- Main bending member of a drone's fixed centre wing.
- It runs 955 mm, from one outer-wing joint face to the other, and is bonded into ribs.
- The last 35 mm at each end, the width of a boom, stand clear of the ribs; the boom's saddle, 33.5 mm wide with a 33.9 mm bore, is pushed over them without glue and stops 1.5 mm short of the end face.
- Datum: either end. A 30 mm joiner tube slides 250 mm into each end and carries the outer wing.
- One M4 screw, 53 mm from each end, enters from below and locks the joiner.
- The outer wing's spar butts against the end face.
- Bending: 420 N m beside the fuselage at 3 g, 127.5 mm from mid-span.
- The wing leaves 40 mm of height.
- Damp air; the joiner is drawn out now and then.
- 40 a year.

The joiner sets the bore at a little over 30 mm, and the saddle's 33.9 mm bore, tighter than the wing's height, caps the outside. That leaves the wall to choose.

I take a drawn 7075-T6 tube, 33.7 x 1.6 mm. Its bore is 30.5 mm, so the joiner slides in with 0.5 mm on the diameter. At 3 g the stress is 420,000 / 1,236 = 340 MPa, against a yield of about 460 MPa. With a 1 mm wall on the same outside diameter it would be 515 MPa, and the tube would yield.

The tube is sawn square to 955 mm, since its ends are stops for the outer spars. Each lock hole is 4.5 mm, drilled through both walls for the M4 screw. The holes lie far out, where the moment is lower and the joiner shares it. The metal is left bare, so the bore needs grease against corrosion and against galling when the joiner moves.

The model, in CadQuery:

```python
"""Centre spar."""

import cadquery as cq

CLEAR = {3: 3.4, 4: 4.5, 5: 5.5, 6: 6.6}
CENTRE_SPAR_D, CENTRE_SPAR_WALL, CENTRE_SPAR_LENGTH = 33.7, 1.6, 955
LOCK_FROM_FACE = 18
BOOM_W = 35

CENTRE_SPAR_HOLES = (BOOM_W + LOCK_FROM_FACE, CENTRE_SPAR_LENGTH - BOOM_W - LOCK_FROM_FACE)
d = CLEAR[4]

spar = (
    cq.Workplane("XY")
    .circle(CENTRE_SPAR_D / 2)
    .circle(CENTRE_SPAR_D / 2 - CENTRE_SPAR_WALL)
    .extrude(CENTRE_SPAR_LENGTH)
)
holes = (
    cq.Workplane("YZ")
    .pushPoints([(0, z) for z in CENTRE_SPAR_HOLES])
    .circle(d / 2)
    .extrude(CENTRE_SPAR_D, both=True)
)

result = spar.cut(holes)
```
